- Takes the push and pull of an air cylinder's rod and passes it to a steel base plate.
- Datum: the base plate's upper face, 100 long in the rod's direction and 90 across.
- The rod ends in a self-aligning coupler with an M20 x 1.5 stud, 40 long. The stud's axis is parallel to the face, 50 mm above it.
- A hexagonal collar, 32 mm across flats, bears on one side. A washer of 37 mm, 3 thick, and a nut 18 high clamp from the other.
- Force: 2,720 N one way and 3,010 N the other, at most, changing with every stroke.
- Twelve are needed each year.

The force acts square to the lug's flat side, 50 mm above its weld, so thickness is what counts. With 15 mm, 3,010 N x 50 over 56 x 15² / 6 = 2,100 mm3 gives 72 MPa at the foot. A 10 mm plate would be at 161 MPa, in a weld whose load reverses at every stroke.

Fifteen also suits the stud: lug, washer and nut add up to 36 of its 40 mm.

The lug is laser-cut from S235, 56 wide and 74 high, and welded by its lower edge. The width leaves nearly 10 mm on each side of the washer, and 24 mm stand above the stud's axis. The hole is 22 mm, so the stud goes in without force and the nut's clamping holds it. The two free corners are rounded to 6. It is painted with its base.

The model, in FreeCAD:

```python
"""Rod lug."""

import FreeCAD as App
import Part
from FreeCAD import Vector

GIRDER_D = 80
GIRDER_Y = -63
SEAT_DEPTH = 1
GIRDER_FRONT, GIRDER_BACK = GIRDER_Y - GIRDER_D / 2, GIRDER_Y + GIRDER_D / 2
RAIL_Y = GIRDER_FRONT + SEAT_DEPTH
BLOCK_H = 45
MOUNT_H = 63
CYLINDER_Y = GIRDER_BACK - MOUNT_H
ROD_LUG_T = 15
ROD_LUG_W = 56
ROD_LUG_EDGE = 24
LUG_BASE_T = 10
SLIDER_BACK = RAIL_Y - BLOCK_H + SEAT_DEPTH


def lug(length, width, t, d, reach):
    """A plate that is welded on by its edge at x = 0, with a hole so far out."""
    plate = Part.makeBox(length, width, t, Vector(0, -width / 2, 0))
    corners = [
        e for e in plate.Edges
        if e.BoundBox.ZLength > t / 2 and abs(e.CenterOfMass.x - length) < 1e-4
    ]
    part = plate.makeFillet(6, corners)
    if d:
        part = part.cut(Part.makeCylinder(d / 2, t + 2, Vector(reach, 0, -1)))
    return part


reach = CYLINDER_Y - SLIDER_BACK - LUG_BASE_T

result = lug(reach + ROD_LUG_EDGE, ROD_LUG_W, ROD_LUG_T, 22, reach)  # for the coupler's M20 x 1.5 stud
Part.show(result)
```
